A soft gripper's body holds six inflatable fingers and feeds them air. Datum: tool axis, z=0 at the adapter's lower face; mm.
- Adapter: Ø27.5 pilot, flat at x=12; Ø31 neck above z=2; M5 screws at x=±6, ending at z=-6; Ø4 air mouths at y=-7.5 (fingers) and y=7.5 (central M5 suction port, underneath).
- Fingers: every 60° from -90°; lip centres at radius 50.05, z=-10.27; tips 10° outward.
- Root, down from the lip: spigot 18.4 (radial)×17.6 R7 to 4, ring 0.4 proud at 3.4; 19.6 D to 6; 22 D below, 0.1 farther out; both flats face the axis. Mouth 14.4×13.6; its ledge, 3.6 to 6.4, needs a fifth squeeze.
- Insert: Ø8.5 post top at 1.1, air holes inside Ø7, 9 square key from 2.1, foot at 6.1; M3×20 screw, Ø7 sealing washer above.
- Straight 4 mm key access at x=±25.
- 1.2 bar; 34 N per root; 130 g; 300 yearly.

Branching air ways and only 300 a year point to sintered PA12: no tool, and low mass. It is sealed, because sintered nylon can leak, and painted. Loose powder leaves through the sockets and risers.

Six arms, 20 mm wide and 15.7 mm thick, end in caps tilted by 10°, so each screw head sits square. The caps are 26 mm wide, which leaves about 1.8 mm on each side of the collar's pocket. Toward the tool axis its wall is thinner: 1.15 mm. At the mouth, the flare inside and the 0.8 mm round outside leave a rim only 0.05 mm wide; 0.3 mm higher the wall is 0.97 mm thick.

The socket sets the seal. A nose fills the finger's mouth down to 3.9 mm below the lip, and the insert's post stops on a roof at 1.1 mm. With the foot at 6.1 mm, the 2.8 mm ledge is held at 2.2 mm.

A ring gallery feeds six equal 4 mm ducts, each ending in a 7 mm space over the insert's holes. Suction has its own 3 mm duct. Two gaps between arms are drawn in to 6 mm ways for the hex driver.

The model, in CadQuery:

```python
"""Star base. z runs up the tool axis; the brief's z=0, the adapter's lower face, is at z=87.6 here (JOINT_Z)."""

import math
import cadquery as cq

FINGERS, FIRST_FINGER = 6, -90
FINGER_RADIUS = 48  # tool axis to a finger screw, on its cap
LEAN = 10  # the relaxed fingers lean outward
FLANGE_Z, ADAPTER_H = 109.6, 20
NECK_Z = FLANGE_Z - ADAPTER_H
STAR_Z = NECK_Z - 3.1
CREASE = 14.1  # a finger screw to where the tilted cap meets the level arm
CAP_Z = STAR_Z + CREASE * math.sin(math.radians(LEAN))
ROOT_DEPTH = 11.8  # a cap's top to the finger's lip
EDGE_R = 0.8
SPIGOT_L, SPIGOT_W, SPIGOT_R, SPIGOT_H = 18.4, 17.6, 7, 4
LIP_T = 2
STEP_W, STEP_FULL, STEP_END = 19.6, 0.55, 6  # the step reaches past the spigot all round: it is the lower flank of the root ring's groove
COLLAR_IN = -10.9
COLLAR_OUT = 11.1
COLLAR_W = 22
COLLAR_FULL = 0.3
LEDGE_TOP = 3.6
LEDGE_SQUEEZE = 0.3  # from each side, a fifth in all: 110 N and 1 MPa on the seal, which stays shut at 1.8 bar and twice a finger's rated 0.095 N m
POST_TOP = 1.1
KEY_W = 9
KEY_D = 11
AIR_HOLE_D = 1.5
AIR_HOLE_PCD = 5.5
RING_CORD = 1
RING_STATION = 3.4
RING_WAY, RING_LEAD = 0.6, 30  # its way into the socket: the room round the spigot at the entry, and the angle of the lead-in to its band
CAP_W, CAP_IN, CAP_OUT, CAP_H, CAP_FULL = 26, 12.4, 13, 20.7, 0.35
SHOULDER_R, BLEND_R = 3.3, 1.5  # the S-blend from a cap's side into its arm
ARM_W, ARM_T, CROTCH_R = 20, 15.7, 5.5
TOP_R, BOTTOM_R, KNEE_R = 3, 0.5, 0.8
DRIVER_WAY_D, DRIVER_WAY_BLEND = 6, 8  # the two crotches under the robot screws are drawn in, so that a straight driver passes
NECK_D, SEAM, BOSS_R = 31, 0.5, 3  # the seam stays open, so that the screws clamp the pilot's face on its O-rings
UNDER_Z = STAR_Z - ARM_T
SOCKET_PLAY, LEAD_IN = 0.15, 0.3
LIP_SQUEEZE, LIP_ROOM, LIP_GRIP = 0.3, 0.8, 2.3  # the lip's gland: how much too small its outer wall is, room over the lip, last tight station
NOSE_END = LEDGE_TOP + LEDGE_SQUEEZE  # the gland's inner wall fills the finger's mouth and presses on its ledge
KEY_PLAY = 0.2
PLENUM_D, PLENUM_TOP = AIR_HOLE_PCD + AIR_HOLE_D, 5  # the air way round the screw, and its depth under the cap's top
DUCT_D, SUCTION_D, DUCT_Z, GALLERY_R = 4, 3, STAR_Z - 5.5, 14
GALLERY_W, GALLERY_H, GALLERY_CHAMFER = 4.4, 5.4, 0.5
RISER_Y, DUCT_BEND_R = 7.5, 3  # the two ducts that come down from the neck
PILOT_D, PILOT_H, PILOT_FLAT, PILOT_PLAY = 27.5, 2, 12, 0.3
JOINT_Z = NECK_Z - PILOT_H
GLAND_D = 9.6
GLAND_DEPTH = 2
FLANGE_HOLES = [(50, 4, 0, 6.4), (40, 4, 45, 6.4), (31.5, 2, 0, 5.3)]  # the adapter's holes for the robot's screws, not in this part: circle, count, first angle, hole; opened to ISO 273 fine
ROBOT_SCREW_X = FLANGE_HOLES[0][0] / 2
BOLT_X = 6
M3_CLEAR = 3.4
WASHER_LIP_D = 3.6
BUSH_D, BUSH_L, BUSH_RIM = 7.1, 5.8, 1
BUSH_HOLE = 6.4  # the hole under the heat-set bush's rim; the bush's knurl melts 0.35 into the wall
INSERT_D, INSERT_L, INSERT_ROOM = 6, 7, 1
CAP = cq.Location((FINGER_RADIUS, 0, CAP_Z), (0, 1, 0), -LEAN)  # a cap's top at its screw, on the arm along +x
HUB_THREAD = cq.Location((0, 0, UNDER_Z), (1, 0, 0), 180)  # M5 for a spacer or suction cup


def finger_angle(k):
    return FIRST_FINGER + k * 360 / FINGERS


def finger_place(k, below=0.0):
    """On the screw's axis of finger k, below its cap's top; +x points outward."""
    return cq.Location((0, 0, 0), (0, 0, 1), finger_angle(k)) * CAP * cq.Location((0, 0, -below))


def on_cap(x, z):
    """Radius and height of a point that is given in a cap's own frame."""
    point = (CAP * cq.Location((x, 0, z))).toTuple()[0]
    return point[0], point[2]


def station(s):
    """The plane across a finger, s under its lip."""
    return cq.Plane.XY(origin=(0, 0, -s))


HALF_ELLIPSE = [(0, 1), (0.45, 1), (0.9, 0.77), (1.2, 0.3)]  # control points of one side: outward, across


def d_poles(start, end, width, full):
    """Control points of a D's curved back. full is 0 for a half ellipse, 1 for nearly square."""
    side = [(start + (end - start) * (u + (1 - u) * full * (u > 0)), width / 2 * (v + (1 - v) * full)) for u, v in HALF_ELLIPSE]
    return [(x, -y) for x, y in side] + side[::-1]


def d_section(x0, x1, width, full, corner=EDGE_R):
    """A D: flat at x0, with round corners, and curved out to x1."""
    half, start = width / 2, x0 + corner
    return (
        cq.Workplane()
        .bezier(d_poles(start, x1, width, full))
        .radiusArc((x0, half - corner), -corner)
        .lineTo(x0, corner - half)
        .radiusArc((start, -half), -corner)
        .close()
        .val()
    )


def spigot_section(grow=0.0):
    return cq.Workplane().rect(SPIGOT_L - 2 * SPIGOT_R, SPIGOT_W - 2 * SPIGOT_R).offset2D(SPIGOT_R + grow).val()


def step_section(grow=0.0):
    return d_section(-STEP_W / 2 - grow, STEP_W / 2 + grow, STEP_W + 2 * grow, STEP_FULL, EDGE_R + grow)


def collar_section(grow=0.0):
    return d_section(COLLAR_IN - grow, COLLAR_OUT + grow, COLLAR_W + 2 * grow, COLLAR_FULL, EDGE_R + grow)


def key_section(grow=0.0):
    """The insert's key: a square with turned corners."""
    r, half = KEY_D / 2 + grow, KEY_W / 2 + grow
    flat = math.sqrt(r**2 - half**2)
    return (
        cq.Workplane()
        .moveTo(half, -flat)
        .lineTo(half, flat)
        .radiusArc((flat, half), -r)
        .lineTo(-flat, half)
        .radiusArc((-half, flat), -r)
        .lineTo(-half, -flat)
        .radiusArc((-flat, -half), -r)
        .lineTo(flat, -half)
        .radiusArc((half, -flat), -r)
        .close()
        .val()
    )


def loft(section, stations, grow=0.0):
    """A ruled solid through a section that grows from station to station."""
    return cq.Solid.makeLoft([section(grow + g).moved(station(s).location) for s, g in stations], True)


def cap_with_arm(start):
    """One tilted cap and its arm from the radius start outward, along +x."""
    turn = math.acos(1 - (CAP_W - ARM_W) / 2 / (SHOULDER_R + BLEND_R))
    shoulder = (SHOULDER_R * math.sin(turn) - CAP_IN, CAP_W / 2)
    waist = (-CAP_IN, CAP_W / 2 - SHOULDER_R * (1 - math.cos(turn)))
    arm = (-CAP_IN - BLEND_R * math.sin(turn), ARM_W / 2)
    # In plan
    head = (
        cq.Workplane(cq.Plane(CAP * cq.Location((0, 0, CAP_H / 2))))
        .bezier(d_poles(shoulder[0], CAP_OUT, CAP_W, CAP_FULL))
        .radiusArc(waist, -SHOULDER_R)
        .radiusArc(arm, BLEND_R)
        .lineTo(-FINGER_RADIUS, ARM_W / 2)
        .lineTo(-FINGER_RADIUS, -ARM_W / 2)
        .lineTo(arm[0], -arm[1])
        .radiusArc((waist[0], -waist[1]), BLEND_R)
        .radiusArc((shoulder[0], -shoulder[1]), -SHOULDER_R)
        .close()
        .extrude(-2 * CAP_H)
    )
    # From the side
    back = 0.2 - CAP_IN
    knee = on_cap(back, (UNDER_Z - on_cap(back, 0)[1]) / math.cos(math.radians(LEAN)))
    heel, crease = on_cap(back, -CAP_H), on_cap(-CREASE, 0)
    side = (
        cq.Workplane("XZ", origin=(0, CAP_W, 0))
        .polyline([(start, UNDER_Z), knee, heel, on_cap(2 * CAP_OUT, -CAP_H), on_cap(2 * CAP_OUT, 0), crease, (start, STAR_Z)])
        .close()
        .extrude(2 * CAP_W)
    )
    for x, z in (knee, heel, crease):
        side = side.edges(cq.selectors.NearestToPointSelector((x, 0, z))).fillet(KNEE_R)
    return head.intersect(side)


def socket():
    """The room for a finger's root, in the finger's frame, with the air way and screw hole over it."""
    mouth = CAP_H - ROOT_DEPTH
    band_end = SPIGOT_H - LEAD_IN / math.tan(math.radians(RING_LEAD))
    collar = ((STEP_END, 0), (mouth - LEAD_IN, 0), (mouth + LEAD_IN, 2 * LEAD_IN))
    room = cq.Workplane(obj=loft(collar_section, collar, SOCKET_PLAY))
    step = step_section(SOCKET_PLAY).moved(station(SPIGOT_H).location)
    room = room.union(cq.Solid.extrudeLinear(step, [], cq.Vector(0, 0, SPIGOT_H - STEP_END)))
    # The gland grips the lip, with room over it for the rubber that the clamp displaces; the root ring seals in the band below
    gland = ((-LIP_ROOM, -LIP_SQUEEZE), (LIP_GRIP, -LIP_SQUEEZE), (RING_STATION - RING_CORD / 2, SOCKET_PLAY), (band_end, SOCKET_PLAY))
    # The ring passes the step's pocket freely, and a lead-in squeezes it into the band
    ring_way = ((SPIGOT_H, SOCKET_PLAY + LEAD_IN), (STEP_END, RING_WAY))
    room = room.union(loft(spigot_section, gland + ring_way))
    nose = ((-LIP_ROOM, 0), (NOSE_END - LEAD_IN, 0), (NOSE_END, -LEAD_IN))
    room = room.cut(loft(spigot_section, nose, -LIP_T))
    # The key's pocket; the post's rim stops on its roof, which sets the ledge's squeeze
    pocket = ((POST_TOP, 0), (NOSE_END - LEAD_IN, 0), (NOSE_END, LEAD_IN))
    room = room.union(loft(key_section, pocket, KEY_PLAY))
    # Air way over the post's holes, and the screw's hole, whose bevel stays inside the sealing washer's lip
    plenum = cq.Workplane(station(POST_TOP)).circle(PLENUM_D / 2).extrude(POST_TOP + ROOT_DEPTH - PLENUM_TOP)
    screw_hole = cq.Workplane(station(POST_TOP)).circle(M3_CLEAR / 2).extrude(CAP_H)
    bevel_h = (WASHER_LIP_D - M3_CLEAR) / 2
    bevel = cq.Solid.makeCone(M3_CLEAR / 2, WASHER_LIP_D / 2, bevel_h, cq.Vector(0, 0, ROOT_DEPTH - bevel_h))
    return room.union(plenum).union(screw_hole).union(bevel)


def pilot_section(grow=0.0):
    """The adapter's pilot; its flat lets the ducts meet one way only."""
    r, x = PILOT_D / 2 + grow, PILOT_FLAT + grow
    y = math.sqrt(r**2 - x**2)
    return cq.Workplane().moveTo(x, -y).lineTo(x, y).threePointArc((-r, 0), (x, -y)).close().val()


hub = ARM_W + 1.5 * CROTCH_R

# Hub, arms and caps
star = (
    cq.Sketch()
    .parray(hub / 2, FIRST_FINGER, 360, FINGERS)
    .rect(hub, ARM_W)
    .clean()
    .reset()
    .vertices(cq.selectors.BoxSelector((-0.75 * ARM_W, -ARM_W, -1), (0.75 * ARM_W, ARM_W, 1)))
    .fillet(CROTCH_R)
    .reset()
    .vertices(cq.selectors.BoxSelector((-hub, -1, -1), (hub, 1, 1)))
    .fillet(ROBOT_SCREW_X / 2 - ARM_W / 2)
    .reset()
    .parray(ROBOT_SCREW_X, 0, 360, 2)
    .circle(DRIVER_WAY_D / 2, mode="s")
    .clean()
    .reset()
    .vertices(cq.selectors.BoxSelector((-hub, -DRIVER_WAY_D / 2, -1), (hub, DRIVER_WAY_D / 2, 1)))
    .fillet(DRIVER_WAY_BLEND)
    .reset()
)
base = cq.Workplane("XY", origin=(0, 0, UNDER_Z)).placeSketch(star).extrude(ARM_T)
cap = cap_with_arm(hub)
for k in range(FINGERS):
    base = base.union(cap.rotate((0, 0, 0), (0, 0, 1), finger_angle(k)))

# The top and bottom edges are rounded all round the star
for z, radius in ((STAR_Z, TOP_R), (UNDER_Z, BOTTOM_R)):
    base = base.edges(cq.selectors.NearestToPointSelector((ARM_W + CROTCH_R, 0, z))).fillet(radius)

# Boss under the neck, with the seat of the adapter's pilot
toe, top = (NECK_D / 2 + BOSS_R, STAR_Z), (NECK_D / 2, NECK_Z - SEAM)
boss_h = top[1] - toe[1]
boss = (
    cq.Workplane("XZ")
    .moveTo(*top)
    .lineTo(0, NECK_Z - SEAM)
    .lineTo(0, STAR_Z)
    .lineTo(*toe)
    .radiusArc(top, (BOSS_R**2 + boss_h**2) / (2 * boss_h))  # runs out level at the toe
    .close()
    .revolve(360, (0, 0, 0), (0, 1, 0))
)
seat = pilot_section(PILOT_PLAY).moved(cq.Location((0, 0, JOINT_Z)))
base = base.union(boss).cut(cq.Solid.extrudeLinear(seat, [], cq.Vector(0, 0, PILOT_H)))
rim = base.faces("|Z").faces(">Z").val()
base = base.newObject(rim.innerWires()[0].Edges()).chamfer(LEAD_IN)

# Finger sockets
room = socket().val()
for k in range(FINGERS):
    base = base.cut(cq.Workplane(obj=room.moved(finger_place(k, ROOT_DEPTH))))

# Finger air: a ring gallery and six equal ducts
gallery = (
    cq.Workplane("XZ")
    .center(GALLERY_R, DUCT_Z)
    .rect(GALLERY_W, GALLERY_H)
    .revolve(360, (-GALLERY_R, 0, 0), (-GALLERY_R, 1, 0))
    .edges("%CIRCLE")
    .chamfer(GALLERY_CHAMFER)
)
base = base.cut(gallery)
finger_duct = cq.Workplane("YZ", origin=(GALLERY_R, 0, DUCT_Z)).circle(DUCT_D / 2).extrude(FINGER_RADIUS - GALLERY_R)
for k in range(FINGERS):
    base = base.cut(finger_duct.rotate((0, 0, 0), (0, 0, 1), finger_angle(k)))

# Its feed from the front riser, and the suction duct from the rear riser to the hub's thread
angle = math.radians(FIRST_FINGER + 180 / FINGERS)
between = (GALLERY_R * math.cos(angle), GALLERY_R * math.sin(angle), DUCT_Z)
feed = [(0, -RISER_Y, NECK_Z), (0, -RISER_Y, DUCT_Z), between]
suction = [(0, RISER_Y, NECK_Z), (0, RISER_Y, DUCT_Z), (0, 0, DUCT_Z), (0, 0, UNDER_Z)]
for points, bore in ((feed, DUCT_D), (suction, SUCTION_D)):
    duct = cq.Wire.makePolygon([cq.Vector(*p) for p in points]).fillet(DUCT_BEND_R)
    base = base.cut(cq.Workplane("XY", origin=points[0]).circle(bore / 2).sweep(duct))

# O-ring glands, and holes for the heat-set inserts
base = (
    base.copyWorkplane(cq.Workplane("XY", origin=(0, 0, JOINT_Z)))
    .pushPoints([(0, -RISER_Y), (0, RISER_Y)])
    .hole(GLAND_D, GLAND_DEPTH)
    .pushPoints([(-BOLT_X, 0), (BOLT_X, 0)])
    .cskHole(INSERT_D, INSERT_D + 2 * LEAD_IN, 90, INSERT_L + INSERT_ROOM)
)
# The hole for a port bush, with room under it for the melt
base = base.copyWorkplane(cq.Workplane(cq.Plane(HUB_THREAD))).cboreHole(BUSH_HOLE, BUSH_D, BUSH_RIM, BUSH_L + INSERT_ROOM)

result = base
```
